We need a plain bearing for the rotor shafts of a toy drone, two to a shaft and eight to an aircraft, so 800,000 a year. The shaft is 1.5 mm stainless steel and turns at up to 6,000 rpm.

Each bearing sits in a 4.55 mm bore in a glass-filled nylon tube, against a shoulder 1.8 mm inside the tube's mouth. A rotating plastic hub faces it, 2.25 mm from that shoulder, and must run on the bearing, never on the tube. The worse of the two carries about 1 N sideways from the gear and 0.6 N of propeller thrust on its face. Nobody will ever oil it.

With no oiling in service, the bearing has to bring its own oil, so I choose bronze powder, pressed, sintered, sized and oiled. That also suits 800,000 small plain rings.

The bore is 1.53 mm, 0.03 mm over the shaft. The length is 2 mm, so the face stands 0.2 mm proud of the tube and 0.25 mm short of the hub: the hub can only touch bronze. Pressure is 1 / (1.5 x 2) = 0.33 MPa and surface speed at 6,000 rpm is 0.47 m/s. The product, 0.16 MPa m/s, is light duty for this material.

The outside is 4.6 mm, a 0.05 mm press in the nylon. Both outer edges have 0.2 mm chamfers, so the ring starts straight and can go in either way round.

CAD program (FreeCAD, mm):

```python
"""Bush."""

import FreeCAD as App
import Part
from FreeCAD import Vector

BUSH_D = 4.6
BUSH_BORE = 1.53
BUSH_LENGTH = 2

bush = Part.makeCylinder(BUSH_D / 2, BUSH_LENGTH)
rims = [e for e in bush.Edges if isinstance(e.Curve, Part.Circle)]
bush = bush.makeChamfer(0.2, rims)
bush = bush.cut(Part.makeCylinder(BUSH_BORE / 2, BUSH_LENGTH + 2, Vector(0, 0, -1)))

result = bush
Part.show(result)
```
